A raised seat on a robot's foredeck carries its sensor mast and front camera, and hides their leads. 40 a year, outdoors.

Datum: deck top and mast axis.
- Mast foot 48 up: 188 mm flange, spigot 167.8 × 2.5, six M4 screws on a 179 circle, at 30° to the centreline. Mast 4 kg.
- Deck: four M5 screws from below, 1 ahead at ±90 and 100 behind at ±92; 18 mm cable way 67 behind.
- The deck ends 37 ahead. From 39 ahead and 6 below deck top the nose falls at 30°; cover the gap above it.
- Camera housing: hollowed to radius 94 about the mast axis; four M3 screws at ±8 across, ±14 about a height of 4. Leads enter at that height, in the middle and at ±22.
- A housing stands 110.5 behind. Deck width 250.

The seat is a hollow lid with a round front, a square back and a skirt that slopes. Milled from solid it would start as a block of about 204 × 228 × 86 mm and end mostly as chips. I investment cast it in A356, mill the foot and drill the rest in a jig.

The roof is 7 mm thick under the mast's flange. The recess for the spigot is 169 × 3 mm, loose enough to stay as cast, since the screws place the mast. A 50 mm opening behind the axis lets the leads up.

Below are two rooms with a 7 mm rib between them, and the middle camera lead's 9 mm hole runs through that rib. Its middle is only 4 mm up, so it breaks out of the rib's foot by half a millimetre and leaves a slot 4 mm wide, by which rain from the mast drains forward. The slot's edges are thin and must be deburred before the lead goes in. At the rear screws the room steps inward to leave solid corners. The front is a cylinder of radius 94, so the camera housing fits it directly. The skirt follows the nose half a millimetre above it.

The model, in CadQuery:

```python
"""Arm seat. The raised round seat on the foredeck; its skirt follows the nose's slope.

The origin is 207 mm behind the mast axis and 64 mm below the deck top; x runs to the tail, z up.
"""

import math
import cadquery as cq

HULL_HALF = 125
HULL_LINE = [(0, -69), (55, -69), (130, -88), (255, -88), (305, -36), (305, 20), (245, 55), (220, 55)]  # inside of a shell
SHELL_T = 3
HULL_TOP = HULL_LINE[-1][1] + SHELL_T
DECK_T = 4
DECK_FRONT = -244
GASKET_T = 2
DECK_TOP = HULL_TOP + GASKET_T + DECK_T
MAST_X, SEAT_R, SEAT_TOP, SEAT_ROOF, SEAT_BORE, SEAT_RECESS = -207, 94, 112, 7, 168, 3
SEAT_ROOMS = [[(-235, 80), (-205, 85), (-150, 107), (-114, 98), (-114, 84), (-103, 80)], [(-242, 78), (-267, 61), (-284, 38), (-292, 16)]]
SEAT_CORNERS = [(-150, 114), (-97, 100)]
SEAT_SCREWS = [(x, s * y) for x, y in ((-208, 90), (-107, 92)) for s in (-1, 1)]
EYE_LEAD_Z = 68
EYE_Z = 68
EYE_LAMP_Y = 22
EYE_SCREWS = (16, 28)
PEDESTAL_PCD = 179
PITCH = {3: 0.5, 4: 0.7, 5: 0.8, 6: 1, 8: 1.25, 12: 1.75}
DRILL_POINT = 118
CAST_FILLET, CAST_PLAY = 1.5, 1  # inside corners of castings; play of a spigot in a cast recess


def polar(r, angle, about=(0, 0)):
    return about[0] + r * math.cos(math.radians(angle)), about[1] + r * math.sin(math.radians(angle))


def circle_of(d, count, start=0, about=(0, 0)):
    return [polar(d / 2, start + 360 * k / count, about) for k in range(count)]


def turned(profile, at=(0, 0)):
    """Revolves a profile of (radius, z) about an upright axis."""
    return cq.Workplane("XZ", origin=(*at, 0)).polyline(profile).close().revolve(360, (0, 0, 0), (0, 1, 0))


def tapped(d, depth):
    """A blind tapped hole with its core drill, down from the origin."""
    core = round(d - PITCH[d] + 0.01, 1)
    core_depth = depth + 2.5 * PITCH[d]
    point = core / 2 / math.tan(math.radians(DRILL_POINT / 2))
    return turned([(0, 0), (d / 2, 0), (d / 2, -depth), (core / 2, -depth), (core / 2, -core_depth), (0, -core_depth - point)])


def seat(d, mouth, floor, at=(0, 0), lead=0.5):
    """A bore with a lead-in chamfer at its mouth."""
    inward = math.copysign(lead, floor - mouth)
    return turned([(0, mouth), (d / 2 + lead, mouth), (d / 2, mouth + inward), (d / 2, floor), (0, floor)], at)


def cored(plan, radius, floor, ceiling):
    """A cast room under a ceiling, with rounded corners."""
    section = cq.Sketch().polygon([*plan, plan[0]]).vertices().fillet(radius)
    room = cq.Workplane("XY", origin=(0, 0, floor)).placeSketch(section).extrude(ceiling - floor)
    return room.faces(">Z").edges().fillet(CAST_FILLET)


SKIRT_X, SEAT_FRONT = DECK_FRONT - 2, MAST_X - SEAT_R
NOSE_SLOPE = (HULL_LINE[6][1] - HULL_LINE[5][1]) / (HULL_LINE[6][0] - HULL_LINE[5][0])
SKIRT = [(SKIRT_X, HULL_TOP + 0.5), (SEAT_FRONT, HULL_TOP + 0.5 + (SKIRT_X - SEAT_FRONT) * NOSE_SLOPE)]
PEDESTAL_SCREWS = circle_of(PEDESTAL_PCD, 6, 30, (MAST_X, 0))

(x0, y0), (x1, y1) = SEAT_CORNERS
touch = polar(SEAT_R, math.degrees(math.atan2(y0, x0 - MAST_X) + math.acos(SEAT_R / math.hypot(x0 - MAST_X, y0))), (MAST_X, 0))
housing = (
    cq.Workplane("XY", origin=(0, 0, SEAT_TOP))
    .moveTo(*touch)
    .lineTo(x0, y0)
    .lineTo(x1, y1)
    .lineTo(x1, -y1)
    .lineTo(x0, -y0)
    .lineTo(touch[0], -touch[1])
    .threePointArc((SEAT_FRONT, 0), touch)
    .close()
    .extrude(SKIRT[1][1] - SEAT_TOP - 1)
    .faces(">Z")
    .edges()
    .chamfer(1)
)

beyond = tuple(2 * b - a for a, b in zip(*SKIRT))
housing = housing.cut(
    cq.Workplane("XZ")
    .polyline([(0, DECK_TOP), (SKIRT_X, DECK_TOP), SKIRT[0], beyond, (0, beyond[1])])
    .close()
    .extrude(HULL_HALF, both=True)
)

for room in SEAT_ROOMS:
    housing = housing.cut(cored(room + [(x, -y) for x, y in reversed(room)], 5, 0, SEAT_TOP - SEAT_ROOF))
housing = housing.cut(seat(SEAT_BORE + CAST_PLAY, SEAT_TOP, SEAT_TOP - SEAT_RECESS, (MAST_X, 0)))
housing = housing.cut(seat(50, SEAT_TOP - SEAT_RECESS, SEAT_TOP - SEAT_ROOF, (MAST_X + 20, 0)))

# Screws from the deck below and from the pedestal above
deck_screw = tapped(5, 14).rotate((0, 0, 0), (1, 0, 0), 180)
for x, y in SEAT_SCREWS:
    housing = housing.cut(deck_screw.translate((x, y, DECK_TOP)))
pedestal_screw = tapped(4, 10)
for x, y in PEDESTAL_SCREWS:
    housing = housing.cut(pedestal_screw.translate((x, y, SEAT_TOP)))

# The eye on the front: screws, lead and lamps
eye = cq.Workplane("YZ", origin=(SEAT_FRONT, 0, EYE_Z))
lead = cq.Workplane("YZ", origin=(SEAT_FRONT, 0, EYE_LEAD_Z))
housing = (
    housing.cut(eye.rect(*EYE_SCREWS, forConstruction=True).vertices().circle(3 / 2).extrude(11))
    .cut(lead.circle(9 / 2).extrude(SEAT_ROOMS[0][0][0] - SEAT_FRONT))
    .cut(
        cq.Workplane("YZ", origin=(SEAT_FRONT, 0, EYE_LEAD_Z))
        .pushPoints([(-EYE_LAMP_Y, 0), (EYE_LAMP_Y, 0)])
        .circle(4 / 2)
        .extrude(18)
    )
)

result = housing
```
